- Job: roof over a servo's gears, upper bearing for its output, and the piece by which the car holds the servo.
- Datum: x from the lead end, z from the servo's underside, in mm; axes on the centre plane.
- Car: mounting face z 19.5; four 2.5 screws with 6 mm washers, 42.5 × 7.4 apart, centred at x 17.75; bay 36 × 16. Nothing above z 28.9 under the horn.
- Output, x 11.6: journal 5.94, spline 5.9 above it; wheel 12.7 across up to z 23.75. On it a lug, 2 wide, reaches 5 from the axis up to z 27.25, and must be stopped at ±90 degrees from the lead end.
- Pins 1.2 across, tops z 27.9, at x 20.75 and 28.15. Their gears, up to 12.4 across, need thrust faces at z 26.55 and 27.15. The first face lies in a dish in its gear, 6.4 across at the floor; the gear's rim round it stands up to z 27.1.
- Middle case: seam z 16.5, spigot 33.7 × 13.1, 1.1 high, cut away to 1.55 round the screws.
- Screws 1.4 from below, tips at z 22.85, at x 1.65 and 33.85, y ±5.8.
- Loads: 25 N on the journal, 0.3 N m into a stop.
- 200,000 a year.

The wheel is 12.7 across in a bay of 16. Side walls of 0.8 leave about 0.5 free on each side of the case. Walls so thin call for a stiff plastic that flows: PBT-GF30, injection moulded and parted under the ears. The ears are 2.0 thick, with 4.2 slots that leave the 2.5 screws room to adjust.

The output runs in a plain 6.0 bore. A low round boss on the roof lengthens it to 1.5, up to the height allowed under the horn.

Both pin sockets are 1.21 across and flared, so they lead the pins in as the case comes down. They end 0.15 above the pin tops, so a pin cannot hold the seam open.

The lug meets two walls 1.3 thick, at about 4.2 from the axis: 0.3 N m / 4.2 mm = 71 N. A buttress stands behind each where it is struck.

Four corner posts have tapered pilots of about 1.2. The screws reach some 4.8 into these, tip included.

The part in build123d (millimetres):

```python
"""Top case."""

import math
from build123d import *

length, width, corner_r = 35.5, 14.9, 0.7  # at the ears
mid_x = length / 2
draft_deg = 0.6
lean = math.tan(math.radians(draft_deg))
upper_seam_z = 16.5
ear_z, ear_thick, ear_long, ear_r = 19.5, 2.0, 6.5, 0.6
slot_d, slot_throat, slot_span_x, slot_span_y = 4.2, 2.6, 42.5, 7.4  # four open slots for the car's screws
shoulder_z, ledge_z, ledge_r = 25.2, 28.3, 0.25
ledge_x0, ledge_x1, step_x, step_z = 7.8, 27.5, 28.0, 27.3
roof_z, roof_wide, roof_x0, roof_x1, roof_r = 28.5, 13.2, 4.2, 32.1, 0.15
roof_slopes = (60, 56)  # at the cable end, at the motor end
crown_z, crown_d = 28.9, 12.3  # round boss at the output; the label frame is as high
frame_x0, frame_x1, frame_rim = 21.1, 29.6, 0.6
dimple_x, dimple_d, dimple_deep, saucer_d, saucer_deep = 23.9, 1.0, 0.25, 2.8, 0.1  # in the roof, in a shallow saucer
top_wall, roof_wall, top_post_r = 0.8, 1.1, 1.5  # top case
rib_wall = 0.9
ceiling_z = roof_z - roof_wall
deck_z = 17.6
lead_in = 0.3
skirt_in = (ear_z - upper_seam_z) * lean
screw_span_x, screw_span_y = 32.2, 11.6
screw_hole_d = 1.5
pilot_d = 1.2
pilot_top_z = 24.6
output_centres = 9.15
pin_centres = 7.4
out_x = 11.6
middle_x = out_x + output_centres  # first and third gear
end_x = middle_x + pin_centres  # second gear
first_face, second_face, third_face, output_mesh = 0.8, 1.2, 3.05, 3.35
roof_gap = 0.15
wheel_gap = 0.3  # between wheels that overlap: more than their end float can close
first_z = deck_z + 0.2
second_z = first_z + first_face + wheel_gap
third_z = second_z + second_face + wheel_gap
output_top_z = third_z + output_mesh
gears_top_z = output_top_z + wheel_gap + third_face
end_boss_z = ceiling_z - 0.25  # the roof's thrust face over the second gear
pin_d = 1.2
pin_top_z = 27.9
socket_top_z = pin_top_z + roof_gap
pin_play = 0.01
pin_boss_r, end_boss_r = 1.5, 1.3
dish_deep = 0.7
bearing_d = 6.0
lug_wide = 2.0
stop_thick = 1.3
buttress_long, buttress_y = 1.5, 4.4  # behind each stop, where the lug strikes
UP = (Align.CENTER, Align.CENTER, Align.MIN)
screw_places = [(mid_x + i * screw_span_x / 2, j * screw_span_y / 2) for i in (-1, 1) for j in (-1, 1)]


def level(z):
    return Plane.XY.offset(z)


def case_plan(long, wide, radius=corner_r):
    with BuildSketch() as plan, Locations((mid_x, 0)):
        RectangleRounded(long, wide, radius)
    return plan.sketch


def corner_plan(reach, radius):
    """The four corners of the case, each reaching so far past its screw."""
    beyond = 3
    with BuildSketch() as plan, Locations((mid_x, 0)), GridLocations(screw_span_x + 2 * beyond, screw_span_y + 2 * beyond, 2, 2):
        RectangleRounded(2 * (reach + beyond), 2 * (reach + beyond), radius)
    return plan.sketch


def room_plan(long, wide, post):
    """The room between the walls and the four screw posts."""
    corners = corner_plan(post, post)
    with BuildSketch() as plan:
        with Locations((mid_x, 0)):
            Rectangle(long, wide)
        add(corners, mode=Mode.SUBTRACT)
        fillet([v for v in plan.vertices() if abs(v.X - mid_x) > long / 2 - 0.01 or abs(v.Y) > wide / 2 - 0.01], 0.35)
    return plan.sketch


def drafted(plan, z0, z1, angle=draft_deg):
    """A plan that stands at z0 and narrows toward z1."""
    way = Vector(0, 0, math.copysign(1, z1 - z0))
    with BuildPart() as body:
        for face in plan.faces():
            prism = Solid.extrude(level(z0) * face, way * abs(z1 - z0))
            add(prism.draft([f for f in prism.faces() if abs(f.normal_at().Z) < 0.5], Plane(origin=(0, 0, z0), z_dir=way), angle))
    return body.part


def across(side_view, wide, z0, taper=draft_deg):
    """A side view (x, z), as wide as given at z0 and drafted from there: upward, or downward for a negative taper."""
    zs = [z for _, z in side_view]
    half = [(wide / 2 - (z - z0) * math.tan(math.radians(taper)), z) for z in (min(zs) - 1, max(zs) + 1)]
    with BuildPart() as body:
        with BuildSketch(Plane.XZ):
            Polygon(*side_view, align=None)
        extrude(amount=wide, both=True)
        with BuildSketch(Plane.YZ):
            Polygon(*half, *[(-y, z) for y, z in half[::-1]], align=None)
        extrude(amount=2 * length, both=True, mode=Mode.INTERSECT)
    return body.part


def turned(outline, x=0.0, y=0.0):
    """An outline (r, z) revolved about an upright axis; a third number rounds that corner."""
    with BuildPart() as body:
        with BuildSketch(Plane.XZ) as half:
            Polygon(*[corner[:2] for corner in outline], align=None)
            for r, z, radius in (corner for corner in outline if len(corner) == 3):
                fillet(half.vertices().sort_by_distance((r, z))[0], radius)
        revolve(axis=Axis.Z)
    return body.part.moved(Location((x, y, 0)))


def saucer(z, way, x):
    """A dimple in its shallow saucer, sunk from z in that way."""
    return turned([(0, z), (saucer_d / 2, z), (dimple_d / 2, z + way * saucer_deep), (dimple_d / 2 - 0.1, z + way * dimple_deep), (0, z + way * dimple_deep)], x)


def top_room(thick=top_wall, post=top_post_r):
    """The hollow of the top case, under walls so thick."""
    drop, top = thick * roof_wall / top_wall, roof_z - thick * roof_wall / top_wall
    under_ledge = [(0, upper_seam_z), (length, upper_seam_z), (length, shoulder_z - drop), (step_x - thick / 2, step_z - drop),
                   (ledge_x1 - thick, top), (ledge_x0 + thick, top), (0, shoulder_z - drop)]
    run = [(top - ear_z) / math.tan(math.radians(a)) for a in roof_slopes]
    x0, x1 = roof_x0 + 0.6 * drop, roof_x1 - 0.6 * drop
    under_roof = across([(x0 - run[0], ear_z), (x1 + run[1], ear_z), (x1, top), (x0, top)], roof_wide - 2 * drop, top)
    plan = room_plan(length - 2 * (skirt_in + thick), width - 2 * (skirt_in + thick), post) if post else case_plan(length - 2 * thick, width - 2 * thick)
    with BuildPart() as room:
        with BuildSketch(Plane.XZ):
            Polygon(*under_ledge, align=None)
        extrude(amount=width, both=True)
        add(under_roof)
        add(drafted(plan, upper_seam_z, roof_z), mode=Mode.INTERSECT)
    return room.part


def label_frame():
    """A low rim on the roof, flush with its sides."""
    foot_z, long = roof_z - roof_r - 0.02, frame_x1 - frame_x0
    with BuildPart() as frame:
        with BuildSketch(mode=Mode.PRIVATE) as plan, Locations((frame_x0 + long / 2, 0)):
            RectangleRounded(long, roof_wide + 2 * (roof_z - foot_z) * lean, 0.3)
        add(drafted(plan.sketch, foot_z, crown_z))
        with BuildSketch(level(crown_z)), Locations((frame_x0 + long / 2, 0)):
            RectangleRounded(long - 2 * frame_rim, roof_wide - 2 * frame_rim, 0.3)
        extrude(amount=roof_z - crown_z, taper=8, mode=Mode.SUBTRACT)
        fillet(frame.edges().group_by(Axis.Z)[-1], roof_r)
    return frame.part


plan, room = case_plan(length, width), top_room()
run = [(roof_z - shoulder_z + 1) / math.tan(math.radians(a)) for a in roof_slopes]
roof = across([(roof_x0 - run[0], shoulder_z - 1), (roof_x1 + run[1], shoulder_z - 1), (roof_x1, roof_z), (roof_x0, roof_z)], roof_wide, roof_z)
roof = fillet([e for e in roof.edges() if e.bounding_box().max.Z > roof_z - 0.01 and e.length > 1], roof_r)
stop_z, stop_x = output_top_z + wheel_gap, out_x + lug_wide / 2 - (ceiling_z - output_top_z) * lean
bore_r, socket_r = bearing_d / 2, (pin_d + pin_play) / 2
bore = turned([(0, ceiling_z), (bore_r + lead_in, ceiling_z), (bore_r, ceiling_z + lead_in), (bore_r, crown_z), (0, crown_z)], out_x)
bosses = [(middle_x, pin_boss_r, gears_top_z - dish_deep + roof_gap), (end_x, end_boss_r, end_boss_z)]
sockets = [turned([(0, z), (socket_r + 0.2, z), (socket_r, z + 0.2), (socket_r, socket_top_z), (0, socket_top_z)], x) for x, _, z in bosses]
pilots = [turned([(0, upper_seam_z), (screw_hole_d / 2 + 0.05, upper_seam_z), (screw_hole_d / 2, deck_z), (pilot_d / 2 + 0.02, deck_z + 0.4),
                  (pilot_d / 2 - 0.04, pilot_top_z), (0, pilot_top_z)], *place) for place in screw_places]
with BuildPart() as case:
    # Walls, up to the ledge that falls toward both ends
    add(drafted(plan, ear_z, roof_z))
    with BuildSketch(Plane.XZ):
        Polygon((0, ear_z), (length, ear_z), (length, shoulder_z), (step_x, step_z), (ledge_x1, ledge_z), (ledge_x0, ledge_z), (0, shoulder_z), align=None)
    extrude(amount=width, both=True, mode=Mode.INTERSECT)
    fillet([e for e in case.edges() if e.bounding_box().min.Z > shoulder_z - 0.1 and (abs(e.center().Y) > 1 or abs(e.center().X - mid_x) > mid_x - 1)], ledge_r)
    # Skirt below the ears
    add(drafted(plan, ear_z, upper_seam_z))
    # Ears with four open slots
    with BuildSketch(mode=Mode.PRIVATE) as ears:
        with Locations((mid_x, 0)):
            RectangleRounded(length + 2 * ear_long, width, ear_r)
            with GridLocations(slot_span_x, slot_span_y, 2, 2):
                Circle(slot_d / 2, mode=Mode.SUBTRACT)
            with GridLocations(slot_span_x + ear_long, slot_span_y, 2, 2):
                Rectangle(ear_long, slot_throat, mode=Mode.SUBTRACT)
        fillet([v for v in ears.vertices() if abs(v.Y) < slot_span_y / 2 + slot_throat / 2 + 0.01 and abs(abs(v.Y) - slot_span_y / 2) > 1], 0.25)
    add(drafted(ears.sketch, ear_z, ear_z + ear_thick))
    fillet([e for e in case.edges().filter_by(Axis.Y) if abs(e.center().Z - ear_z - ear_thick) < 0.001 and e.length > width / 2], roof_r)
    # Roof with label frame, dimple and round boss
    add(roof)
    add(label_frame())
    add(saucer(roof_z, -1, dimple_x), mode=Mode.SUBTRACT)
    with Locations((out_x, 0, roof_z)):
        Cone(crown_d / 2, crown_d / 2 - 0.03, crown_z - roof_z, align=UP)
    fillet(case.edges().group_by(Axis.Z)[-1].sort_by(SortBy.LENGTH)[-1], roof_r)
    # Gear room with pin bosses and two buttressed stops
    add(room, mode=Mode.SUBTRACT)
    for x, radius, z in bosses:
        with BuildSketch(level(ceiling_z)), Locations((x, 0)):
            Circle(radius)
        extrude(amount=z - ceiling_z, taper=2)
    for side in (-1, 1):
        with BuildSketch(level(ceiling_z)), Locations((stop_x + stop_thick / 2, side * (bore_r + width / 2) / 2)):
            Rectangle(stop_thick, width / 2 - bore_r - 0.8)
        extrude(amount=stop_z - ceiling_z, taper=draft_deg)
        with BuildSketch(level(ceiling_z)), Locations((stop_x + stop_thick + (buttress_long - stop_thick / 2) / 2, side * buttress_y)):
            SlotOverall(buttress_long + stop_thick / 2, rib_wall)
        extrude(amount=stop_z - ceiling_z, taper=draft_deg)
    add([bore, *sockets, *pilots], mode=Mode.SUBTRACT)

result = case.part
```
